Design the hood over a motor's driver board. It also has to take away the driver's heat. z = 0 is the rim of the spacer below, z to the back; room is 57 mm square and 35 mm high.

- Board top at z = 5.1. Hot parts within x ±11.5, y -15.2 to 10.5, tops near z = 6; a T-shaped 2 mm pad on them wants squeezing to about 1.6 mm.
- Power header at x 17.5 to 26.1, y ±8.6, z to 17.1. Signal header at x -25.8 to -18.5, y -12.6 to 16.8, z to 14.3. Plugs enter from behind.
- Motor socket, with its plug and leads, at x -17 to 11.8, y -25.8 to -16.2, z to 14.2; it stays under the hood.
- Switch 15 × 10 mm at (0, 20), up to z = 11.5, set by finger.
- 3 mm light pipe at (-12.8, 14.2).
- Board and spacer jut out to y 28.2 at x -12.9 to -4.5, z to 5.1.
- Four guides on the spacer centre the hood from inside: 7 mm wide, in the middle of each side, outer faces 26.35 mm from the axis, z to 1.5.
- M3 × 22 screws, heads 5.6 mm wide, at (25.4, 16), (-16, 25.4), (-25.4, -16), (16, -25.4), going 4.8 mm into threads that start at z = -3.5 and are free for at least 6 mm.
- M5 mounting screws pass the corners, 4.36 mm round (±23.57, ±23.57).

Indoor, IP20; 30,000 a year.

Heat asks for metal, and the bays, pockets and bosses ask for a casting, so this is die-cast A380, painted.

A T-shaped pedestal reaches down to z = 7.6, 1.6 mm above the hot parts' tops, and squeezes the pad. It is hollowed from outside to a 1.8 mm face, which avoids a thick lump that would shrink.

The hood is 23 mm high with 1.6 mm walls. Three bays, open to the back and the sides, give access to both headers and the switch; their walls are drafted 3 degrees. These are 1.4 mm thick round the switch but only 0.94 mm round the headers, which is thin for A380, though there they reach just 5 mm below the roof.

The screws fix the height of their seats: 22 - 4.8 - 3.5 = 13.7 mm. Pockets sink the heads there, with bosses of 2.8 mm radius below. Screw and light pipe holes are drilled.

The corners are cut back to 19 mm from the centre lines to pass the mounting screws. A slope round the back edge softens the outline, and a small window at the rim passes the jutting board and spacer.

The model, in CadQuery:

```python
"""Cover."""

from math import radians, sqrt, tan
import cadquery as cq

FRAME = 56.4  # NEMA 23 square
SHELF, RELIEF_R, EDGE_R = 19, 4.5, 1.5  # corner reliefs that pass the head of an ISO 4762 M5 mounting bolt
SCREW_OUT, SCREW_SIDE = 25.4, 16  # cover screws, from the axis
SCREW_CLEAR = 3.4
OUTER_DRAFT, INNER_DRAFT = 1, 3
ROOT_R = 0.6
SPACER_H = 3.5
WINDOW_X, WINDOW_W, WINDOW_H = -8.7, 9, 5.7  # service window in the +y side
TAB_R = 0.8
BOARD_Z = 7
BOARD_T = 1.6
FET_H = 0.9
LAMP_AT = (-12.8, 14.2)
PIPE_D = 3
PAD_BAR, PAD_STEM = (22.4, -15.2, -3.6), (9, 10.5)  # a T over bridges, shunts and gate driver: widths, and the y of their ends
PAD_R, PAD_T, PAD_SQUEEZE = 2.5, 2, 0.4
COVER_H, COVER_SLOPE, COVER_BLEND = 23, 8, 5
LEDGE_Z, LEDGE_R = 13.7, 3.2  # pockets for the screws' heads
COVER_WALL = 1.6
BAY_WALL = 1.4
COVER_DRAFT = 2
BOSS_R = 2.8
POWER_BAY = (0, 17, 0, 19.6, 7.5, 16.3)
SWITCH_BAY = (90, 14.6, 0, 15.6, 11.2, 11.2)
SIGNAL_BAY = (180, 18, -1.9, 29.6, 7.5, 16.3)
BAYS = (POWER_BAY, SWITCH_BAY, SIGNAL_BAY)
BOARD_IN_COVER = BOARD_Z + BOARD_T - SPACER_H
SINK_Z = BOARD_IN_COVER + FET_H + PAD_T - PAD_SQUEEZE  # face of the heat pedestal
SINK_WALL = 1.8
COVER_SCREWS = [(SCREW_OUT, SCREW_SIDE), (-SCREW_SIDE, SCREW_OUT), (-SCREW_OUT, -SCREW_SIDE), (SCREW_SIDE, -SCREW_OUT)]
QUARTERS = (0, 90, 180, 270)


def turned(body, angle):
    return body.rotate((0, 0, 0), (0, 0, 1), angle)


def drafted(outline, z0, z1, angle):
    """The outline at z0, drawn up to z1, widening by the draft angle."""
    return (
        cq.Workplane("XY")
        .add(outline.moved(cq.Location((0, 0, z0))))
        .toPending()
        .extrude(z1 - z0, taper=-angle)
    )


def rounded_polygon(corners):
    outline = cq.Wire.makePolygon([cq.Vector(x, y, 0) for x, y, _ in corners], close=True)
    for x, y, r in corners:
        corner = min(outline.Vertices(), key=lambda v: (v.Center() - cq.Vector(x, y, 0)).Length)
        outline = outline.fillet2D(r, [corner])
    return outline


def rounded_rectangle(x, y, length, width, r):
    """A rounded rectangle, placed by its low corner."""
    return rounded_polygon([(x, y, r), (x + length, y, r), (x + length, y + width, r), (x, y + width, r)])


def corner_relief(inset=0):
    """What one corner lacks of the full square."""
    return rounded_rectangle(SHELF - inset, SHELF - inset, FRAME / 2, FRAME / 2, RELIEF_R + inset)


def hood(wall, draft):
    """The cover's body, or with a wall the room in it: drafted sides, a slope all round and a flat back."""
    half, top, lean = FRAME / 2 - wall, COVER_H - wall, tan(radians(draft))
    slope = FRAME / 2 + COVER_H - COVER_SLOPE - wall * sqrt(2)  # x + z on the slope
    knee = (slope - half) / (1 - lean)
    back = (
        cq.Workplane("XY", origin=(0, 0, knee))
        .rect(2 * (slope - knee), 2 * (slope - knee))
        .extrude(top - knee, taper=45)
    )
    body = (
        cq.Workplane("XY")
        .rect(2 * half, 2 * half)
        .extrude(knee, taper=draft)
        .union(back)
        .edges(">Z or >>Z[-3]")  # round the back and round the knee
        .fillet(COVER_BLEND - wall)
    )
    relief = drafted(corner_relief(wall), 0, COVER_H, draft)
    for turn in QUARTERS:
        body = body.cut(turned(relief, turn))
    return body


def bay(sizes, wall=0):
    """The opening round a header or the switch, or with a wall the body of its sides."""
    turn, inner, middle, width, sill, foot = sizes
    plan = rounded_rectangle(inner - wall, middle - width / 2 - wall, FRAME / 2, width + 2 * wall, 0.8 + wall)
    return turned(drafted(plan, foot if wall else sill, COVER_H + 1, INNER_DRAFT), turn)


def ledge(turn, wall=0):
    """The pocket for a cover screw's head, or with a wall the body round it."""
    r = LEDGE_R + wall
    # the pocket beside the signal header opens into its bay
    reach = r if turn == 180 and not wall else 0
    plan = rounded_rectangle(SCREW_OUT - r, SCREW_SIDE - r - reach, 14, 14 + reach, r)
    return turned(drafted(plan, LEDGE_Z - wall, COVER_H + 1, COVER_DRAFT), turn)


def pad_corners(inset=0):
    """The T of the thermal pad, as corners (x, y, radius)."""
    (bar, foot, neck), (stem, top) = PAD_BAR, PAD_STEM
    right = [(bar / 2 - inset, foot + inset, PAD_R - inset), (bar / 2 - inset, neck - inset, PAD_R - inset),
             (stem / 2 - inset, neck - inset, PAD_R + inset), (stem / 2 - inset, top - inset, PAD_R - inset)]
    return right + [(-x, y, r) for x, y, r in reversed(right)]


def heat_pedestal(wall=0):
    """Reaches down to the thermal pad; with a wall, the well that hollows it from outside."""
    return drafted(rounded_polygon(pad_corners(wall)), SINK_Z + wall, COVER_H + 1, COVER_DRAFT)


def cover_room():
    room = hood(COVER_WALL, COVER_DRAFT)
    for x, y in COVER_SCREWS:
        boss = cq.Wire.makeCircle(BOSS_R, cq.Vector(x, y, 0), cq.Vector(0, 0, 1))
        room = room.cut(drafted(boss, 0, LEDGE_Z, COVER_DRAFT))
    for turn in QUARTERS:
        room = room.cut(ledge(turn, COVER_WALL))
    for sizes in BAYS:
        room = room.cut(bay(sizes, BAY_WALL))
    room = room.cut(heat_pedestal())
    roots = [edge for wire in room.faces(">Z").val().innerWires() for edge in wire.Edges()]
    return room.newObject(roots).fillet(ROOT_R)


def service_window():
    return (
        cq.Workplane("XY", origin=(WINDOW_X, FRAME / 2, 0))
        .rect(WINDOW_W + 0.5, 2 * COVER_WALL + 3)
        .extrude(WINDOW_H, taper=INNER_DRAFT + 1)
        .faces(">Z")
        .edges("|Y")
        .fillet(TAB_R)
    )


def on_relief(edge):
    """Whether an edge of the hood lies on the rim of a corner relief."""
    x, y, z = map(abs, edge.positionAt(0.5).toTuple())
    return min(x, y) > SHELF - 1 and abs(x - y) > 0.01 and z > 1 and edge.Length() < COVER_H - COVER_BLEND


def cover_casting():
    cover = hood(0, OUTER_DRAFT).edges().filter(on_relief).fillet(EDGE_R)
    cover = cover.cut(cover_room())
    for turn in QUARTERS:
        cover = cover.cut(ledge(turn))
    for sizes in BAYS:
        cover = cover.cut(bay(sizes))
    return cover.cut(heat_pedestal(SINK_WALL)).cut(service_window())


screw_holes = cq.Workplane("XY").pushPoints(COVER_SCREWS).circle(SCREW_CLEAR / 2).extrude(COVER_H + 1)
lamp_hole = cq.Workplane("XY").pushPoints([LAMP_AT]).circle(PIPE_D / 2).extrude(COVER_H + 1)

result = cover_casting().cut(screw_holes).cut(lamp_hole)
```
